This panel closes the service opening in the cast connector box of an industrial robot. Backup cells behind it are changed every few years.

- Datum: the centre of the opening.
- Opening 52 x 110 mm, in a machined land of 78 x 138 mm.
- Four M4 threads in the land at (±32, ±63) mm.
- A foam seal lies between, 1.5 mm thick and pressed to 1 mm, with a band 13 mm wide at the sides and 14 at the ends.
- Load: the seal's light pressure, and knocks from tools and feet, since it sits near the floor.
- Factory hall with dust and oil mist.
- Needed: 400 a year.

A flat plate is enough here, because the land is flat and the seal soft. I make it 78 x 138 mm, which covers the land and the whole foam band and leaves no edge standing out. The corners have a 6 mm radius, so they don't catch hands or rags.

DC01 sheet steel, 2 mm thick, takes a kick that would dent thinner sheet, and it stays straight over the 126 mm between screws because foam pushes back so little. A folded rim would stiffen it further, but adds a bend that this load doesn't need.

Four 4.5 mm holes at (±32, ±63) clear the M4 screws. The blank is laser-cut in one operation and then painted against the damp and oil.

The part in CadQuery (millimetres):

```python
"""Side panel."""

import cadquery as cq

PANEL_W = 78
PANEL_H = 138
PANEL_T = 2
CLEARANCE = {3: 3.4, 4: 4.5, 5: 5.5, 6: 6.6, 8: 9, 10: 11, 12: 13.5, 16: 18}

result = (
    cq.Workplane("XY")
    .rect(PANEL_W, PANEL_H)
    .extrude(PANEL_T)
    .edges("|Z")
    .fillet(6)
    .faces(">Z")
    .workplane(origin=(0, 0, PANEL_T))
    .rect(PANEL_W - 14, PANEL_H - 12, forConstruction=True)
    .vertices()
    .hole(CLEARANCE[4])
)
```
